The shoulder of a rover's arm is turned by a belt in an open case. This part closes the case, carries the motor and stands on the turret. One a year.
- Datum: shoulder axis; x level toward the motor, y up, z = 0 on the case's open face.
- Turret plate: edge 10 high, centred on y = -72, M5 threads at x = -43, 9 and 63.
- Case: 4 mm dowels at (0, ±46). Tapping screws of 2.9 on a 92 circle at 0, 45, 135, 180, 225 and 315°, and at (78.7, 12.1), (65.5, -45.4), (133, -30.7).
- Bearing cap: spigot 21.97, flange 50 seated at z = 4, four M3 on a 34 circle.
- Motor plate: centred on (104.2, -24), slides 2.5 either way along x, held by M4 screws 28 above and below. Its pulley, 18.3 across, goes in 10 nearer the axis, with the motor plate held 2 off this part. Under the motor plate stand the motor's four M3 screw heads, 5.7 across and 1.7 high, on a 31 square.
- The motor weighs 0.55 kg and runs warm; the belt pulls 54 N.
- The case holds one of the two bearings that the arm turns on, and only this part ties it to the turret. So the part also bears a share of the arm's weight and of its 3 kg load.

A flat plate does all of this, so the outline is cut by laser from 6 mm 6061. Aluminium also spreads the motor's heat, and keeps the belt's centres when warm.

The cap's seat, its bore of 22 and all the holes are then milled in one set-up, because the bearing must line up with the case's dowels. The seat is sunk 2, to 56 across. That puts the flange at z = 4 and leaves 4 mm of metal, eight turns of an M3 thread.

The motor needs a window. With its pulley 10 nearer the axis, it reaches 10 + 9.1 = 19.1 from the middle. The screw heads, 1.7 high, are then still above this part, as the motor plate is held 2 off. Once down in the window they reach 15.5 + 2.85 = 18.35 from the middle, and 2.5 more along x as the motor plate slides: 20.85. So I make the window 43 wide, 21.5 to each side, and 38 high, 19 up and down. The M4 threads above and below stay in solid plate.

The lower edge ends flush with the turret plate's underside, and three M5 screws go straight into the turret's edge.

The arm weighs about 6 kg, and 9 kg with its load. When the hand is turned aside, the load hangs 230 beside the arm, whose two bearings are 54 apart. With all the weight counted on this part, it bears 9 × 9.8 + 3 × 9.8 × 230 / 54 = 213 N. Over a section of 100 x 6 that is 0.4 MPa, which is next to nothing for 6061. Each M5 screw gets about 70 N; clamped with 4 kN, it holds 600 N by friction alone.

CAD program (CadQuery, mm):

```python
"""Shoulder side plate."""

import math
import cadquery as cq

SIDES = (-1, 1)
CLEAR = {2: 2.4, 2.5: 2.9, 3: 3.4, 4: 4.5, 5: 5.5, 6: 6.6, 8: 9}
BELT_TAKE_UP = 2.5  # each way: the motors' plates slide in slots, which sets the belts' tension
TURRET_Z = 541
TURRET_T = 10
SIDE_SCREWS_U = (-92, -40, 14)
SHOULDER_AT = (-49, 618)
SIDE_PLATE = 6
ARM_BELT = (3, 104, 48, 16)  # pitch, teeth, large wheel, small pulley
CASE_END = 140
CHEEK_CIRCLE = 92
CASE_DOWEL = (4, 16)
MOTOR_EARS = [(0, s * 28) for s in SIDES]
SHOULDER_MOTOR_ANGLE = -13
CAP_CIRCLE = 34
CAP_SPIGOT = 22
CAP_RECESS = 56
CAP_SINK = 2
CHEEK_R = 58
CHEEK_U = 80
SIDE_LOBE = (140, -58, 4)
STEPPER_SCREWS = 31


def polar(radius, angle):
    return radius * math.cos(math.radians(angle)), radius * math.sin(math.radians(angle))


def circle_of(diameter, count, start=0):
    return [polar(diameter / 2, start + k * 360 / count) for k in range(count)]


def turn(point, angle):
    c, s = polar(1, angle)
    return point[0] * c - point[1] * s, point[0] * s + point[1] * c


def tangents(discs):
    """The corners of the polygon that joins discs (x, y, radius), given anticlockwise, by their outer tangents."""
    points = []
    for (x0, y0, r0), (x1, y1, r1) in zip(discs, [*discs[1:], discs[0]]):
        normal = math.degrees(math.atan2(y1 - y0, x1 - x0) - math.acos((r0 - r1) / math.hypot(x1 - x0, y1 - y0)))
        c, s = polar(1, normal)
        points.append(((x0 + r0 * c, y0 + r0 * s), (x1 + r1 * c, y1 + r1 * s), normal))
    return points


def hull(discs):
    """The outline of a band round the discs."""
    runs = tangents(discs)
    outline = cq.Workplane("XY").moveTo(*runs[-1][1])
    for (x, y, r), before, after in zip(discs, [runs[-1], *runs], runs):
        middle = polar(r, before[2] + (after[2] - before[2]) % 360 / 2)
        outline = outline.threePointArc((x + middle[0], y + middle[1]), after[0]).lineTo(*after[1])
    return outline.close()


def belt_span(pitch, teeth, large, small):
    """The distance between the axes at which the belt is taut."""
    large, small, span = large * pitch / math.tau, small * pitch / math.tau, teeth * pitch / 3
    for _ in range(30):
        slope = math.asin((large - small) / span)
        span = (teeth * pitch - math.pi * (large + small) - 2 * slope * (large - small)) / (2 * math.cos(slope))
    return span


def rounded_block(x, y, length, width, radius):
    return (
        cq.Workplane("XY", origin=(x, y, 0))
        .box(length, width, SIDE_PLATE, centered=(True, True, False))
        .edges("|Z")
        .fillet(radius)
    )


ARM_SPAN = belt_span(*ARM_BELT)
CHEEK_RING = circle_of(CHEEK_CIRCLE, 8)
CASE_SCREWS = [p for k, p in enumerate(CHEEK_RING) if k % 4 != 2] + [
    turn(p, SHOULDER_MOTOR_ANGLE) for p in ((74, -29.5), (74, 29.5), (CASE_END - 3.5, 0))
]
CASE_DOWELS = CHEEK_RING[2::4]
CAP_SCREWS = circle_of(CAP_CIRCLE, 4)
SHOULDER_MOTOR_AT = polar(ARM_SPAN, SHOULDER_MOTOR_ANGLE)
TURRET_EDGE = TURRET_Z - SHOULDER_AT[1]
EDGE_SCREWS = [(u - SHOULDER_AT[0], TURRET_EDGE + TURRET_T / 2) for u in SIDE_SCREWS_U]

end, low, high = SIDE_LOBE
motor_x, motor_y = SHOULDER_MOTOR_AT

plate = (
    hull([(0, 0, CHEEK_R), (-CHEEK_R + 2, TURRET_EDGE + 2, 2), (end - 10, TURRET_EDGE + 10, 10), (end + 4 - 14, high - 14, 14)])
    .extrude(SIDE_PLATE)
    .cut(rounded_block(CHEEK_U + end / 2, low - 20, end, 40, 4))
    .edges("|Z")
    .edges(cq.selectors.NearestToPointSelector((end, low, SIDE_PLATE / 2)))
    .fillet(8)
)

# a window for the motor's pulley and screw heads
plate = plate.cut(
    rounded_block(motor_x, motor_y, STEPPER_SCREWS + 7 + 2 * BELT_TAKE_UP, STEPPER_SCREWS + 7, 3)
)

result = (
    plate.faces(">Z")
    .workplane(origin=(0, 0, 0))
    .tag("top")
    .cboreHole(CAP_SPIGOT, CAP_RECESS, CAP_SINK)
    .workplaneFromTagged("top")
    .pushPoints(CASE_SCREWS)
    .hole(CLEAR[3])
    .workplaneFromTagged("top")
    .pushPoints(EDGE_SCREWS)
    .hole(CLEAR[5])
    .workplaneFromTagged("top")
    .pushPoints(CASE_DOWELS)
    .hole(CASE_DOWEL[0])
    .workplaneFromTagged("top")
    .pushPoints([(motor_x + x, motor_y + y) for x, y in MOTOR_EARS])
    .hole(4)
    .workplaneFromTagged("top")
    .pushPoints(CAP_SCREWS)
    .hole(3)
)
```
